A gear reducer hangs from a machined plate and must line up with an axle through a coupling. Castings vary, so the joint is laid out with a nominal 1 mm gap that we fill with whatever thickness between 0 and 2 each reducer needs.

The reducer's top is 310 x 240. It is held by four M16 bolts in two rows, 270 between rows and 180 within a row. A 12 mm dowel stands midway in each row, reamed once the alignment is right. Between the rows a neck 130 wide must stay free. Braking puts 2,560 N m about an axis parallel to the rows, so each row sees 9.5 kN. We need packing for both rows of two reducers a cart: 240 pieces a year at nominal thickness.

One strip per row packs the joint right where the bolts clamp, and leaves the neck free. At 40 wide and centred on the bolts, it reaches just to the reducer's edge, 20 beyond the bolt line. At 240 long it supports the full depth of the casting.

I cut it by laser from 1 mm S235 sheet; other thicknesses use the same outline. Zinc plating of 8 µm keeps rust out of the joint without changing the thickness much.

All three holes are 17.5. Two clear the M16 bolts, and the middle one clears the 12 mm dowel widely, so the dowel locates reducer and plate and never the shim. About 8,900 mm² of face remains, and 9.5 kN on it is only 1.1 MPa, so the packing won't settle from the braking load. Corners are rounded to 3 for the fitter's fingers.

The model, in build123d:

```python
"""Reducer shim."""

from functools import cache
from build123d import *

REDUCER_SHIM = (40, 1)  # 0 to 2 thick as each reducer needs; its dowel holes are reamed once the coupling runs true
REDUCER_W = 240
REDUCER_BOLTS = (270, 180)
CLEAR = {3: 3.4, 4: 4.5, 5: 5.5, 6: 6.6, 8: 9, 10: 11, 12: 13.5, 16: 17.5, 20: 22}  # ISO 273, medium


def both(values):
    """The values and their negatives, rising."""
    return sorted(s * v for v in values for s in (-1, 1))


def plate(w, h, t, holes=(), d=0, r=0):
    """A rectangular plate or flat bar on z = 0, with holes of one size."""
    with BuildPart() as part:
        with BuildSketch() as outline:
            Rectangle(w, h)
            if r:
                fillet(outline.vertices(), r)
        extrude(amount=t)
        if holes:
            with Locations(*holes):
                Hole(d / 2)
    return part.part


@cache
def make_reducer_shim():
    w, t = REDUCER_SHIM
    return plate(w, REDUCER_W, t, [(0, y) for y in (0, *both([REDUCER_BOLTS[1] / 2]))], CLEAR[16], 3)


result = make_reducer_shim()
```
